A single-bearing alternator is driven by the engine's flywheel through four thin steel discs. The hub wanted here joins those discs to the alternator's shaft.

Positions count from the shaft's front end, positive to the rear.

- Shaft seat: 125.08 mm across, up to a shoulder at 150. It has a key 32 × 18 × 125 mm, centred at 75.
- A fan on the shaft must be held from the front. Its hub ends at 150 and is 191 mm across there.
- The disc pack lies from -15.7 to -9.6. It has a bore of 170 mm, which must be centred, and eight 20.5 mm holes on a 250 mm circle. It is clamped from the front.
- The torque is 4,775 N m at 1,800 rpm.
- The housing around it has a bore of 610 mm. Bolts on a 542.9 mm circle must stay within reach from behind.
- 100 hubs a year.

Turned from solid bar, a flange of 296 mm on a body of 196 mm would lose over 60% of its metal as chips. It is therefore sand cast and turned all over. Ductile iron suits the tension that the press fit and the keyway put into the hub.

The bore is 125 mm, 0.08 mm tight on the shaft, with a lead-in at the rear. At full torque the key carries 4,775 / 0.0625 = 76.4 kN. Over 7.2 × 93 mm that is 114 MPa, without counting the grip of the fit.

The flange is 34.6 mm thick, so its eight M20 threads are 1.7 diameters long. A nose of 169.9 mm centres the discs. It is 5.1 mm long and stops 1 mm short of the pack's front face, so it can't hold the clamping part off.

The body covers the end of the fan's hub and holds the fan in place. A 10 mm radius joins body and flange.

The model, in FreeCAD:

```python
"""Coupling hub."""

import math

import FreeCAD as App
import Part
from FreeCAD import Vector


def bolt_circle(x, diameter, count, start=None):
    """Points round the x axis, astride the centre lines unless a start angle is given."""
    start = 180 / count if start is None else start
    return [App.Rotation(X, start + 360 * k / count).multVec(Vector(x, diameter / 2, 0)) for k in range(count)]


SPIGOT_PLAY = 0.1
X = Vector(1, 0, 0)
DISC_FLOOR = -15.7
HUB_SEAT = 125
HUB_END = 150
DISCS, DISC_T = 4, 1.52
HUB_FACE = DISC_FLOOR + DISCS * DISC_T
HUB_BOLTS, HUB_PILOT, HUB_FLANGE, HUB_BACK, HUB_BODY = bolt_circle(0, 250, 8), 170, 296, 25, 196
LONG_KEY = (32, 18, 125)


def outline(corners):
    """A face through corners (u, v), or (u, v, radius) where rounded."""
    points = [Vector(c[0], c[1], 0) for c in corners]
    stops = []
    for i, (u, v, *radius) in enumerate(corners):
        p = points[i]
        if radius:
            r = radius[0]
            back = (points[i - 1] - p).normalize()
            ahead = (points[(i + 1) % len(points)] - p).normalize()
            half = back.getAngle(ahead) / 2
            middle = p + (back + ahead).normalize() * (r / math.sin(half) - r)
            stops.append([p + back * (r / math.tan(half)), middle, p + ahead * (r / math.tan(half))])
        else:
            stops.append([p])
    edges = []
    for last, stop in zip(stops[-1:] + stops[:-1], stops):
        edges.append(Part.LineSegment(last[-1], stop[0]).toShape())
        if len(stop) == 3:
            edges.append(Part.Arc(*stop).toShape())
    return Part.Face(Part.Wire(edges))


def drill(points, way, diameter, reach=10):
    """Holes through all that lies within reach of each point."""
    return [Part.makeCylinder(diameter / 2, 2 * reach, p - way * reach, way) for p in points]


def turned(profile, arc=360):
    """A profile of (x, radius) revolved about the x axis."""
    return outline(profile).revolve(Vector(0, 0, 0), X, arc)


def keyway_size(seat, key):
    """Its width, and how far it reaches from the axis."""
    return key[0] + 0.05, seat / 2 + 0.4 * key[1] + 0.3


def keyway(seat, key, xs):
    width, reach = keyway_size(seat, key)
    return Part.makeBox(xs[1] - xs[0], width, reach, Vector(xs[0], -width / 2, 0))


nose, bore, pilot = DISC_FLOOR + 1, HUB_SEAT / 2, (HUB_PILOT - SPIGOT_PLAY) / 2
hub = turned([(nose, bore), (nose, pilot - 0.5), (nose + 0.5, pilot), (HUB_FACE, pilot), (HUB_FACE, HUB_FLANGE / 2, 2), (HUB_BACK, HUB_FLANGE / 2), (HUB_BACK, HUB_BODY / 2, 10),
              (HUB_END, HUB_BODY / 2), (HUB_END, bore + 1), (HUB_END - 2, bore)])
hub = hub.cut(drill(HUB_BOLTS, X, 20, 26))
hub = hub.cut(keyway(HUB_SEAT, LONG_KEY, (DISC_FLOOR, HUB_END)))

result = hub
Part.show(result)
```
